The hood of our robot mower has a round seat for an emblem near the nose, and I'd like you to design the emblem. It should stand out in orange against the grey hood, and stay that colour through years of sun, rain and hedge twigs.

The seat's floor is flat and 76.4 mm across. The hood is crowned, so the seat is about 2.5 mm deep at the rear, 2.1 at the front and only 1.7 at the left and right. Its side flares outward by 15°. The hood is ASA. A slot 2 mm wide in the hood runs into the seat's edge, so that a blade can lift the emblem out again. It carries no load. Water should not stand on it, and twigs should find nothing to hook on. 30,000 a year.

A coloured disc that fills the seat is enough. I mould it in orange ASA: the colour goes right through, so scratches don't show, and it weathers and expands like the hood it is bonded to.

It is 76 mm across, 0.2 mm clear of the seat all round. The back is flat, for the adhesive. The rim follows the crowned hood: it is 2.4 mm high at the rear, 2.0 at the front and 1.6 at the left and right, which puts the edge of the face about 0.1 mm below the hood all round, and the corner is rounded to 0.6 mm. From there the face rises to a height of 2.9 mm in the middle, which sheds water and keeps a glossy disc from looking dished.

A rim 2.4 mm high all round would stand about 0.3 mm proud at the front and 0.7 mm at the left and right, where twigs can catch. The disc therefore fits only one way round: an arrow, moulded 0.3 mm deep into the back, must point to the mower's nose when it is bonded.

The side tapers by 2.4°, so a plain two-plate mould, parted at the back, releases it. The gate sits at the rim by the back, where the seat hides its scar.

The model, in FreeCAD:

```python
"""Badge."""

import math
import FreeCAD as App
import Part
from FreeCAD import Vector

BADGE_D = 76
BADGE_T = 2.5
RIM, MIDDLE = (2.4, 2.0, 1.6), 2.9  # heights over the back: of the rim at the rear, front and sides, 0.1 under the hood, and of the face's middle
ARROW, ARROW_DEPTH = [(12, 0), (2, 8), (2, 3), (-12, 3), (-12, -3), (2, -3), (2, -8)], 0.3  # in the back; it points to the mower's nose, as x does


def set_in(corners, inset):
    """The corners of an outline that is set in all round."""
    spots = [Vector(x, y, 0) for x, y in corners]
    ways = [(b - a).normalize() for a, b in zip(spots, spots[1:] + spots[:1])]
    return [spot + Vector(0, 0, 1).cross(a + b) * (inset / (1 + a.dot(b))) for spot, a, b in zip(spots, ways[-1:] + ways, ways)]


def outline(corners, height=0, inset=0):
    """A closed wire of straight lines."""
    points = [spot + Vector(0, 0, height) for spot in set_in(corners, inset)]
    return Part.makePolygon(points + points[:1])


def dome():
    """All that lies under the face, which is bent along and across so that it meets the rim at its three heights."""
    rear, front, side = RIM
    bend = (BADGE_D / 2) ** 2 / (2 * MIDDLE - rear - front)  # the face's radius from rear to front
    x = bend * (front - rear) / BADGE_D
    z = MIDDLE - BADGE_T - math.sqrt(bend**2 - x**2)
    top, low, foot = z + bend, z + bend - 4 * (MIDDLE - side), -3 * BADGE_T
    arc = Part.Arc(Vector(x, -BADGE_D, low), Vector(x, 0, top), Vector(x, BADGE_D, low)).toShape()
    rest = Part.makePolygon([Vector(x, BADGE_D, low), Vector(x, BADGE_D, foot), Vector(x, -BADGE_D, foot), Vector(x, -BADGE_D, low)])
    centre, axis = Vector(x, 0, z), Vector(0, 1, 0)
    return Part.Face(Part.Wire([arc, *rest.Edges])).revolve(centre, axis, 8).rotated(centre, axis, -4)


badge = Part.makeCone(BADGE_D / 2, BADGE_D / 2 - 0.15, BADGE_T + 1.1, Vector(0, 0, -BADGE_T))
badge = badge.common(dome())
face = max(badge.Faces, key=lambda f: f.CenterOfMass.z)
badge = badge.makeFillet(0.6, face.Edges)
# the arrow narrows inward, so that the mould's flat half releases it
arrow = [outline(ARROW, -BADGE_T), outline(ARROW, ARROW_DEPTH - BADGE_T, 0.05)]
badge = badge.cut(Part.makeLoft(arrow, True, True))

result = badge
Part.show(result)
```
